- Body of a 250 mm drive wheel that carries 800 kg of a vehicle: 8 kN at the tread's middle, 88 rpm, 273 N m in an emergency stop.
- Stations from the tread's middle, brake side negative.
- Tread: bonded on, 17 mm thick, 84 mm wide.
- Two 61828 bearings (140 × 175 × 18): −9 to 9 and 19 to 37. Outer rings turn with the wheel and are held apart.
- Seals: 202 mm outside at −39.5 to −32.5; 180 mm outside at 38 to 50.
- Internal gear: 201.96 mm outside, −31 to −11. Its face at −11 has ten M4 threads on a 193.6 mm circle from 2°, and 4 mm pin holes at 18° and 198°.
- A fixed-axis pinion ends at −11 and reaches radius 92.7.
- Wet, dusty floors. 600 a year.

A ring this thick would waste much bar, so it is cast in sand near to shape and then turned. Iron is stiff, damps gear noise and is cheap by weight.

The rim is 216 mm across, which leaves the tread its 17 mm. Three grooves, 6 mm wide and 1.5 mm deep, key the rubber sideways in case the bond is hurt.

A 10 mm rib between the bearings, bored to 166 mm, holds their outer rings apart. Both seats are turned in one chucking, so they are coaxial. They are 174.96 mm, a press fit, because the load travels round the outer rings.

The gear sits in a 202 mm bore. Its screws come from the far side, down 30 mm deep counterbores, so their heads stay out of the gear space. The hub grows to 208 mm to hold those counterbores outside the seal.

A relief of 187 mm in front of the first bearing clears the pinion's end by 0.8 mm and leaves 1 mm of iron to the screw holes.

The part in CadQuery (millimetres):

```python
"""Wheel core."""

import math
import cadquery as cq

CLEARANCE = {3: 3.4, 4: 4.5, 5: 5.5, 6: 6.6, 8: 9, 10: 11}
COUNTERBORE = {4: 8, 5: 9.5, 6: 11, 8: 14}
LEAD_IN = 0.5
EDGE_BREAK = 0.5  # on cut edges that a hand meets
SEAT = 0.01  # four of these come off the diameter of a bearing's seat
WHEEL_HALF = 42
RIM_R, RIM_BORE_R = 108, 101
RIM_GROOVES, RIM_GROOVE = (-24, 0, 24), (6, 1.5)  # width and depth; they key the tread
WHEEL_BEARING = (140, 175, 18)
WHEEL_BEARING_AT, WHEEL_RIB = -9, 10
WHEEL_RIB_AT = WHEEL_BEARING_AT + WHEEL_BEARING[2]
WHEEL_BEARING_2_AT = WHEEL_RIB_AT + WHEEL_RIB
WHEEL_RIB_R, WHEEL_RELIEF_R = 83, 93.5
WHEEL_HUB_R, WHEEL_HUB_END, HUB_SEAL = 104, 50, (150, 180, 12)  # on the motor's side
GEAR_SCREWS, GEAR_SCREW_R, GEAR_SCREW_LENGTH, GEAR_THREAD = 10, 96.8, 40, 11  # M4
INTERNAL_TEETH = 90
INTERNAL_TO = -11
GEAR_SCREW_START = 180 / INTERNAL_TEETH  # each screw stands behind a tooth
GEAR_PIN, GEAR_PIN_DEPTH, GEAR_PIN_START = (4, 16), 9, GEAR_SCREW_START + 4 * 360 / INTERNAL_TEETH
GEAR_SCREW_SEAT = INTERNAL_TO - (GEAR_THREAD - 2) + GEAR_SCREW_LENGTH


def polar(radius, angle):
    return radius * math.cos(math.radians(angle)), radius * math.sin(math.radians(angle))


def bolt_circle(radius, count, start=0):
    return [polar(radius, start + 360 * k / count) for k in range(count)]


WHEEL_SCREWS = bolt_circle(GEAR_SCREW_R, GEAR_SCREWS, GEAR_SCREW_START)
WHEEL_PINS = bolt_circle(GEAR_SCREW_R, 2, GEAR_PIN_START)


def chamfered(points):
    """An outline of (x, y) corners; (x, y, c) is a corner broken by c."""
    out = []
    for k, point in enumerate(points):
        if len(point) == 2:
            out.append(point)
            continue
        for other in (points[k - 1], points[(k + 1) % len(points)]):
            share = point[2] / math.dist(point[:2], other[:2])
            out.append((point[0] + (other[0] - point[0]) * share, point[1] + (other[1] - point[1]) * share))
    return out


def turned(points):
    """A round piece from its half section (radius, height)."""
    return cq.Workplane("XZ").polyline(chamfered(points)).close().revolve(360, (0, 0, 0), (0, 1, 0))


def drilled(d, depth):
    """A blind hole up from z = 0 that ends in the drill's point."""
    return turned([(0, 0), (d / 2, 0), (d / 2, depth), (0, depth + 0.3 * d)])


WHEEL_SEAT_R = WHEEL_BEARING[1] / 2 - 2 * SEAT  # N7: the load goes round the outer rings
HUB_SEAL_R, HUB_SEAL_AT = HUB_SEAL[1] / 2, WHEEL_HUB_END - HUB_SEAL[2]
WHEEL_CORE = [(RIM_BORE_R, -WHEEL_HALF, LEAD_IN), (RIM_R, -WHEEL_HALF, EDGE_BREAK), (RIM_R, WHEEL_HALF, EDGE_BREAK), (WHEEL_HUB_R, WHEEL_HALF), (WHEEL_HUB_R, WHEEL_HUB_END, 1), (HUB_SEAL_R, WHEEL_HUB_END, 1),
              (HUB_SEAL_R, HUB_SEAL_AT), (WHEEL_SEAT_R, HUB_SEAL_AT, LEAD_IN), (WHEEL_SEAT_R, WHEEL_BEARING_2_AT), (WHEEL_RIB_R, WHEEL_BEARING_2_AT), (WHEEL_RIB_R, WHEEL_RIB_AT),
              (WHEEL_SEAT_R, WHEEL_RIB_AT), (WHEEL_SEAT_R, WHEEL_BEARING_AT, LEAD_IN), (WHEEL_RELIEF_R, WHEEL_BEARING_AT), (WHEEL_RELIEF_R, INTERNAL_TO), (RIM_BORE_R, INTERNAL_TO)]

core = turned(WHEEL_CORE)
for z in RIM_GROOVES:
    groove = (
        cq.Workplane("XY", origin=(0, 0, z - RIM_GROOVE[0] / 2))
        .circle(RIM_R + 1)
        .circle(RIM_R - RIM_GROOVE[1])
        .extrude(RIM_GROOVE[0])
    )
    core = core.cut(groove)

core = (
    core.faces(">Z")
    .workplane(origin=(0, 0, WHEEL_HUB_END))
    .pushPoints(WHEEL_SCREWS)
    .cboreHole(CLEARANCE[4], COUNTERBORE[4], WHEEL_HUB_END - GEAR_SCREW_SEAT)
)
core = core.faces(">Z").edges(cq.selectors.RadiusNthSelector(0)).chamfer(EDGE_BREAK)

for x, y in WHEEL_PINS:
    core = core.cut(drilled(GEAR_PIN[0], GEAR_PIN_DEPTH).translate((x, y, INTERNAL_TO)))

result = core
```
